Warm air has to reach wet mop pads parked in a dock's bay. This part leads it from a fan, over a heater, to openings in the bay's wall. Datum: dock's back plane X 0, centre line Y 0, housing floor Z 0.

- Fan outlet: 26 mm wide, centred on X −38, Z 8 to 25, ending at Y −46.
- Heater: X −55 to −21, Y −28 to −12, Z 8 to 40; 45 W, up to 70 °C. Its lead leaves toward +Y.
- Bay wall: upright cylinder, radius about 184, centre (−264, 0), lower edge at Z 25. Openings at Y ±9 to ±50 run from that edge up to Z 48. Below the edge is the open space under the wash tray; the base's walls bound it at Y ±56, X −96 to −72, up to Z 25.
- A 10 mm drain hose leaves that wall at Y 0, Z 43, and climbs to Z 61 at X −52.
- Floor bosses, 6.3 mm wide and 8 mm high, at (−55, 55) and (−15, 55).
- Stay below Z 54.
- Flame-retardant; damp air.
- 400,000 a year.

The housing floor and, above Z 25, the bay wall already close two sides, so the duct is only a hood: open below, open at the front, with 2.5 mm walls. Its front edge is cut to the bay's curve and, but for the thickness of its side walls, spans both openings, from Y −50 to 50. Below Z 25 the bay wall does not close the front: warm air would escape round each side wall, through the 6 mm gap to the base. A flame-retardant foam strip 7 mm thick, 10 mm wide and 25 mm high, glued to the outside of each side wall at its front edge, fills that gap.

The roof is at Z 50, and its inside is 7.5 mm above the heater. A window 30 mm wide and 28 mm high takes the fan's outlet with 2 mm to spare on each side. It also leaves 3 mm above the outlet and 8 mm below: 30 × 28 − 26 × 17, or about 400 mm², would stay open, nearly as much as the outlet itself, and air would blow back out. A flame-retardant foam collar round the outlet, 31 mm wide, 29 mm high from the floor and 8 mm thick, fills the window. A notch at the floor in the opposite wall passes the heater's lead.

The bay opening on the fan's side begins ahead of the heater, and in a plain hood air would go straight to it unheated. A rib at X −60, running from the fan's wall to Y −26, keeps the two apart. It reaches from the roof, where it is 2.5 mm thick, to the floor, where its draft leaves 1.5 mm. Air could also pass round the heater: 8 mm is open below it, 7.5 mm above, 8.5 mm toward the back wall and about 4 mm toward the rib. A flame-retardant foam frame 48 mm wide, 49 mm high and 8 mm thick, pushed 4 mm onto the heater from the fan's side, fills the way between rib, back wall, roof and floor. Collar and frame are put on before the hood is lowered.

The drain hose rises through a 16 mm slot in the roof that is open to the front. Left bare, it would leak warm air: 31 × 16 mm less the hose leaves about 400 mm² open, a fifth of the bay openings' 1,900 mm². Two flame-retardant foam strips, 3 mm thick and 14 mm wide, are glued on the roof along the slot, so that they meet over its middle and close round the hose.

Two hollow feet drop over the bosses and take one screw each. By themselves they overlap the side wall by less than 0.25 mm: each would hang on a neck 2 to 3 mm wide at the floor and about 1 mm or nothing at its top, and could snap off. A web 6 mm wide and 10 mm high therefore joins each foot to the wall, ending at Y 51, clear of the boss. ABS V0 meets the flame requirement. All openings reach an edge or the roof, so the injection mould needs no slide. The foam parts are separate pieces, which the model below leaves out.

CAD program (build123d, mm):

```python
"""Dryer duct. Z 0 lies 6 mm below the top of the housing floor."""

import math
from build123d import *

WALL = 2
DRAFT = 0.6
SCREW = 2.9
BOSS = 8  # height of a floor boss
DOCK_FLOOR = 6
BAY, BAY_R = (-264, 0), 181
DRYER_FEET = [(-55, 55), (-15, 55)]
DRYER_BLOWER = (-38, -82)


def poly(*corners):
    """An outline through corners (x, y) or (x, y, radius)."""
    points, runs = [Vector(c[:2]) for c in corners], []
    for k, corner in enumerate(corners):
        here = points[k]
        if len(corner) < 3 or not corner[2]:
            runs.append([here])
            continue
        back, on = (points[k - 1] - here).normalized(), (points[(k + 1) % len(points)] - here).normalized()
        half = math.radians(back.get_angle(on)) / 2
        reach = corner[2] / math.tan(half)
        runs.append([here + back * reach, here + (back + on).normalized() * corner[2] * (1 / math.sin(half) - 1), here + on * reach])
    edges = []
    for run, following in zip(runs, runs[1:] + runs[:1]):
        if len(run) == 3:
            edges.append(Edge.make_three_point_arc(*run))
        if (following[0] - run[-1]).length > 1e-6:
            edges.append(Edge.make_line(run[-1], following[0]))
    face = Face(Wire(edges))
    return face if face.normal_at().Z > 0 else -face


def rect(x0, x1, y0, y1, r=0):
    return poly((x0, y0, r), (x1, y0, r), (x1, y1, r), (x0, y1, r))


def panel(centre, width, height, r=0, turn=0):
    return Pos(*centre) * Rot(0, 0, turn) * rect(-width / 2, width / 2, -height / 2, height / 2, r)


def disc(centre, d):
    return Pos(*centre) * Face(Wire.make_circle(d / 2))


def discs(centres, d):
    return [disc(c, d) for c in centres]


def drawn(sketch, z0, z1, taper=DRAFT, on=Plane.XY):
    """The sketch extruded from z0 to z1, narrowing on the way by its draft."""
    faces = [f for s in (sketch if isinstance(sketch, list) else [sketch]) for f in s.faces()]
    solids = []
    for face in faces:
        solid = extrude(Pos(0, 0, z0) * face, abs(z1 - z0), (0, 0, z1 - z0), mode=Mode.PRIVATE).solid()
        if taper:
            walls = [f for f in solid.faces() if f.bounding_box(optimal=False).size.Z > abs(z1 - z0) / 2]
            solid = solid.draft(walls, Plane((0, 0, z0), z_dir=(0, 0, z1 - z0)), taper)
        solids.append(on.location * solid)
    return solids


def pad(sketch, z0, z1, taper=DRAFT, on=Plane.XY):
    add(drawn(sketch, z0, z1, taper, on))


def cut(tools):
    add(tools, mode=Mode.SUBTRACT)


def feet(centres, z0, screw=SCREW):
    """Hollow feet that fit over the bosses of the piece below and locate on them."""
    pad(discs(centres, 2.1 * screw + 4.4), z0, z0 + BOSS + WALL)
    cut(drawn(discs(centres, 2.1 * screw + 0.7), z0, z0 + BOSS) + drawn(discs(centres, screw + 0.3), z0 + BOSS, z0 + BOSS + WALL, 0))


def dryer_body(inset=0.0):
    return drawn(rect(-100, -10 - inset, inset - 50, 50 - inset, 6 - inset), DOCK_FLOOR, 56 - inset)[0]


def dryer_notches():
    """The duct's openings: to the bay, from the fan, for the heater's lead and for the drain hose."""
    return (drawn(disc(BAY, 2 * BAY_R + 8), 60, 0) + drawn(panel((DRYER_BLOWER[0], -50), 30, 10), DOCK_FLOOR - 1, DOCK_FLOOR + 28)
            + drawn(rect(-40, -32, 45, 55), DOCK_FLOOR - 1, DOCK_FLOOR + 7) + drawn(rect(-90, -48, -8, 8, 3), 60, 40))


with BuildPart() as duct:
    add(dryer_body())
    feet(DRYER_FEET, DOCK_FLOOR)
    pad([rect(x - 3, x + 3, y - 7, y - 4) for x, y in DRYER_FEET], DOCK_FLOOR, DOCK_FLOOR + BOSS + WALL)  # webs that join the feet to the wall
    cut([dryer_body(2.5), *dryer_notches()])
    pad(rect(-61.25, -58.75, -49, -26), 55, DOCK_FLOOR)  # a rib that keeps unheated air from the bay

result = duct.part
```
